- Carries one edge of a 44 kg battery box that slides in under a robot's base plate. A wider rail carries the other edge.
- Datum: the box's side wall (x = 0, outward positive), the plate's underside (z = 0) and the rail's open end (y = 0, inward positive).
- The box's flange is 2 thick and 10 wide, and in place runs from y 0.5 to 409. Its outer corner at y 409 is cut back by 4 over the last 10. The box must stop there.
- Base plate: M5 threads at x 21.5, y 51.5, 131.5, 291.5 and 371.5.
- A 3 mm tab closes the open end, held by an M4 screw at x 21.5, z -5.
- Tyres turn below z -22.
- The box is pushed in by hand from a trolley, often crooked. Dirt from the floor.
- 40 a year.

A steel flange will scrape along this piece for years, so I make it of steel too: S235 bar, 25 x 10 x 423, with the slot milled into its upper face and the surface blackened.

The slot is 3.5 high for a 2 mm flange. The bar starts 2.5 from the box's wall, so 7.5 of the flange rests on a ledge 6.5 thick, and sideways play is 1.5. The slot ends blind at y 409.5, with one rounded corner of radius 5, which the flange's cut corner clears, and stops the box.

Someone lines up 44 kg from a trolley, so over the last 25 mm the mouth opens by 4 downward and 4 sideways. That leaves a lip of 2.5, another reason for steel.

Four screws go up through the solid part beside the slot. With the bar 10 high and low heads, about 9 remains above the tyres. The end face has an M4 thread for the tab.

The model, in FreeCAD:

```python
"""Battery rail, the front one of two.

It hangs under z = 0. Here x = 0 is the bar's edge beside the box, 2.5 from the box's wall, and outward is -x;
y = 0 is the middle of its length, and the open end is at y = 211.5.
"""

import FreeCAD as App
import Part
from FreeCAD import Vector

Y, Z = Vector(0, 1, 0), Vector(0, 0, 1)
PITCH = {2.5: 0.45, 3: 0.5, 4: 0.7, 5: 0.8, 6: 1, 8: 1.25}
CLEARANCE = {2.5: 2.9, 3: 3.4, 4: 4.5, 5: 5.5, 6: 6.6}

SIDE_Y = 228
SIDE_T = 3
BOX_HALF = 129
BOX_LEFT = -196
BOX_RIGHT = SIDE_Y + SIDE_T
BOX_T = 2
BOX_GAP = 0.5
BOX_FLANGES, SLIDE_WIDTHS = {-1: 10, 1: 17}, {-1: 25, 1: 30}  # front, rear
FLANGE_START = -180
SLIDE_H, SLIDE_X, REBATE_H, REBATE_PLAY, REBATE_R = 10, 131.5, 3.5, 1.5, 5
FLARE, FLARE_L = 4, 25  # the rebate's mouth opens downward and sideways
SLIDE_L, SLIDE_MID = BOX_RIGHT - BOX_LEFT - 2 * BOX_T, (BOX_LEFT + BOX_RIGHT) / 2
REBATES = {side: BOX_HALF + flange + REBATE_PLAY - SLIDE_X for side, flange in BOX_FLANGES.items()}
SLIDE_SCREWS, SLIDE_FIX = {-1: 19, 1: 25}, (-160, -80, 80, 160)


def slide_holes(side):
    """side is -1 for the front rail and 1 for the rear one."""
    x = side * SLIDE_SCREWS[side]
    # base screws
    holes = [Part.makeCylinder(CLEARANCE[5] / 2, SLIDE_H, Vector(x, y, -SLIDE_H), Z) for y in SLIDE_FIX]
    # latch screw
    d, depth = 4, 10
    core = round(d - (PITCH[d] - 0.01), 1)  # the drill that goes before its tap
    at = Vector(x, SLIDE_L / 2, -SLIDE_H / 2)
    thread = Part.makeCylinder(d / 2, depth, at, -Y)
    return holes + [thread.fuse(Part.makeCylinder(core / 2, depth + 2 * PITCH[d], at, -Y))]


def outline(points):
    points = [Vector(*p) for p in points]
    return Part.Face(Part.makePolygon(points + points[:1]))


REBATE_END, FLARE_START = FLANGE_START - BOX_GAP - SLIDE_MID, SLIDE_L / 2 - FLARE_L


def block(x, y, z):
    """A box between three pairs of coordinates."""
    return Part.makeBox(abs(x[1] - x[0]), abs(y[1] - y[0]), abs(z[1] - z[0]), Vector(min(x), min(y), min(z)))


side = -1

wide, mouth = REBATES[side], SLIDE_L / 2
flare = outline([(0, FLARE_START, 0), (0, FLARE_START, -REBATE_H), (0, mouth, -REBATE_H - FLARE), (0, mouth, 0)])
flare = flare.extrude(Vector(side * SLIDE_WIDTHS[side], 0, 0))
plan = [(0, FLARE_START, 0), (side * wide, FLARE_START, 0), (side * (wide + FLARE), mouth, 0), (0, mouth, 0)]
flare = flare.common(outline(plan).extrude(Vector(0, 0, -SLIDE_H)))

rebate = block((-wide, wide), (REBATE_END, REBATE_END + SLIDE_L), (-REBATE_H, 0))
rebate = rebate.makeFillet(REBATE_R, [e for e in rebate.Edges if abs(e.Length - REBATE_H) < 1e-6])

rail = block((0, side * SLIDE_WIDTHS[side]), (-mouth, mouth), (-SLIDE_H, 0))
rail = rail.cut(rebate).cut(flare)
for hole in slide_holes(side):
    rail = rail.cut(hole)

result = rail.removeSplitter()
Part.show(result)
```
